Design the link between a powered hip drive and the hip housing above it, left leg.

- Datum: the hip axis, at the thigh spar's inner face. x rearward, y up, z outward. The spar turns past the link.
- Output hub: 70 mm spigot ending at z = -2; six M5 threads on a 54 mm circle, the first at 30° from x; three 5 mm dowels on a 30 mm circle, the first straight up, reaching z = -8.5.
- The link must clamp a spacer, 70.4 to 76 mm across, whose face is at z = -0.5.
- Hip housing: channel 44.1 mm wide, floor at z = -0.5, its rear wall from y = 62 up and its front wall from y = 88; M6 threads at (9, 66), (9, 81) and (±13, 116).
- Stop block on the spar, below the axis: z = -5 to 0, inner end at radius 42, its nose reaching 9.6° to either side; from y = -48.5 to -61 the block is 42 mm wide. It must meet the link 1 to 1.5° beyond 110° forward and 30° back.
- Torque: 107 N m either way.
- The wearer's side is free to about z = -11, where a cable crosses. Fingers may be near.
- 40 a year.

Everything mates on one face, so the link is a flat 9 mm plate of 7075, milled in two set-ups.

- A round head, 94 mm across, covers the hub and runs into a 44 mm arm, which fits the housing's channel with 0.1 mm of play. The arm is weakest at its pair of screw holes, with about 1,770 mm³ left: 107,000 / 1,770 = 60 MPa, if the full torque reached that far.
- A 70.03 mm recess centres the link on the hub. Its floor stays 0.3 mm clear of the hub's foot, so the screws always clamp the spacer.
- Three 5.02 mm holes take the dowels. Their play is only about 0.01 mm, too little for three holes milled apart from the hub's. So, before the dowels go in, hub and link are screwed together and reamed in one pass; the link's holes are then opened to 5.02 mm, and the two stay a pair. Both are marked before they are parted, since they would go together in three positions and only the reamed one is sure to fit. All screws are countersunk from the wearer's side.
- The stop block runs in a notch 5 mm deep. It is blind, leaving 4 mm of metal between fingers and the block's moving nose. Outside the head's rim the block is bare and pushes a finger along; at the forward stop a 25 mm circle still fits between block and arm, which leaves the finger room. The notch spans the 140° range plus 10.8° at each end: 9.6° for half the block and 1.2° of overtravel.

The model, in build123d:

```python
"""Left hip link."""

import math
from build123d import *

RIGHT, LEFT = SIDES = (-1, 1)  # the two signs by which both() mirrors points in x, which runs rearward here
HIP_FORE = 110
HIP_BACK = 30
ROLLER_BORE = 70
FLEX_PCD = 30
PILOT_PLAY = 0.03
HUB_FOOT = -2
HUB_PCD = 54
HUB_ROOM = 0.3  # under the hub's foot, so that the link always bears on the spacer, whose face strays by 0.18 at worst
LINK_FLOOR = HUB_FOOT - HUB_ROOM  # the link's six screws are drawn to 4 kN each: 84 MPa of shear in the lip at the hub's far end, against which they clamp the spacer, and the joint stays shut to 430 N m of tilt
HUB_DOWEL_D = 5
STOP_NOSE = 8


def ring_of(count, pcd, first=0):
    return [(pcd / 2 * math.cos(math.radians(first + 360 * k / count)), pcd / 2 * math.sin(math.radians(first + 360 * k / count))) for k in range(count)]


def both(*points):
    return [(side * x, y) for x, y in points for side in SIDES]


HUB_HOLES = ring_of(6, HUB_PCD, 30)
HUB_DOWELS = ring_of(3, FLEX_PCD, 90)
LINK_T, LINK_W, LINK_R, LINK_GAP, NOTCH_R, NOTCH_OUT, NOTCH_DEEP = 9, 44, 47, 0.5, 39.5, 52, 5
LINK_CORNER = 6
HIP_LINK_TOP = 124
KNUCKLE_HOLES = [(9, 66), (9, 81), *both((13, 116))]
CLEAR = {2: 2.4, 2.5: 2.9, 3: 3.4, 4: 4.5, 5: 5.5, 6: 6.6, 8: 9}
SINK = 2.24  # ISO 10642 head over thread
TIGHT = 0.02
CUT = Mode.SUBTRACT
ADD = Mode.ADD


def slab(sketch, z0, z1, mode=ADD, plane=Plane.XY):
    """Extrudes a sketch from z0 to z1 over a plane."""
    return extrude(plane.offset(z0) * sketch, z1 - z0, dir=plane.z_dir, mode=mode)


def rod(d, z0, z1, at=((0, 0),), mode=ADD, plane=Plane.XY):
    with Locations(plane.offset((z0 + z1) / 2)), Locations(*at):
        Cylinder(d / 2, abs(z1 - z0), mode=mode)


def bore(d, z0, z1, at=((0, 0),), plane=Plane.XY):
    rod(d, z0, z1, at, CUT, plane)


def turned(profile, at=((0, 0),), mode=ADD, plane=Plane.XY):
    """Revolves (diameter, z) corners about each point."""
    body = Solid.revolve(Face(Wire.make_polygon([(d / 2, 0, z) for d, z in profile])), 360, Axis.Z)
    add([body.moved(plane.location * Pos(x, y)) for x, y in at], mode=mode)


def sunk(m, top, depth, at=((0, 0),), plane=Plane.XY, low=0):
    """A clearance hole with the countersink of ISO 10642; the head lies low under the face."""
    across = SINK * m + 2 * low
    turned([(0, top), (across, top), (CLEAR[m], top - math.copysign((across - CLEAR[m]) / 2, depth)), (CLEAR[m], top - depth), (0, top - depth)], at, CUT, plane)


def lead_in(d, top, way=1, at=((0, 0),), plane=Plane.XY, size=0.5):
    """The chamfer at a bore's mouth, which opens toward way."""
    turned([(0, top), (d + 2 * size, top), (d, top - way * size), (0, top - way * size)], at, CUT, plane)


def outline(corners):
    """A sketch through corners (x, y) or (x, y, radius)."""
    with BuildSketch() as sketch:
        add(Face(Wire.make_polygon([(c[0], c[1], 0) for c in corners])))
        for x, y, r in (c for c in corners if len(c) > 2):
            fillet(sketch.vertices().sort_by_distance((x, y, 0))[0], r)
    return sketch.sketch


def mirrored(half):
    """The corners of a symmetric outline, from those of its +x half."""
    return [*half, *((-c[0], *c[1:]) for c in reversed(half))]


def polar(r, angle):
    return r * math.cos(math.radians(angle)), r * math.sin(math.radians(angle))


STOP_TURN = math.degrees(math.asin(STOP_NOSE / LINK_R)) + 1  # the block meets the link 1.2 degrees past the range


def stop_notch(fore, back):
    """The stop block runs in it, fore and back degrees from the bottom. It is blind, so that no finger gets in from the wearer's side."""
    start, end = -90 - fore - STOP_TURN, -90 + back + STOP_TURN
    with BuildSketch() as notch:
        with BuildLine():
            ThreePointArc(*(polar(NOTCH_R, a) for a in (start, (start + end) / 2, end)))
            Line(polar(NOTCH_R, end), polar(NOTCH_OUT, end))
            ThreePointArc(*(polar(NOTCH_OUT, a) for a in (end, (start + end) / 2, start)))
            Line(polar(NOTCH_OUT, start), polar(NOTCH_R, start))
        make_face()
        fillet(notch.vertices(), 2.2)
    return notch.sketch


def link_outline(top):
    with BuildSketch() as link:
        Circle(LINK_R)
        add(outline(mirrored([(LINK_W / 2, 0), (LINK_W / 2, top, LINK_CORNER)])))
        fillet([v for v in link.vertices() if abs(abs(v.X) - LINK_W / 2) < 0.01 and v.Y < LINK_R], 20)
    return link.sketch


def link(top, fore, back):
    """The link that a drive turns against: centred on the output hub, dowelled and screwed to it. Through the spacer it clamps the inner ring of the drive's output bearing."""
    with BuildPart() as part:
        slab(link_outline(top), -LINK_GAP - LINK_T, -LINK_GAP)
        slab(stop_notch(fore, back), -LINK_GAP - NOTCH_DEEP, 0, CUT)
        bore(ROLLER_BORE + PILOT_PLAY, LINK_FLOOR, 0)
        bore(HUB_DOWEL_D + TIGHT, -LINK_GAP - LINK_T, 0, HUB_DOWELS)
        lead_in(ROLLER_BORE, -LINK_GAP, size=0.3)
        sunk(5, -LINK_GAP - LINK_T, -LINK_T, HUB_HOLES)
    return part.part


with BuildPart() as part:
    add(link(HIP_LINK_TOP, HIP_FORE, HIP_BACK))
    sunk(6, -LINK_GAP - LINK_T, -LINK_T, KNUCKLE_HOLES)

result = part.part
```
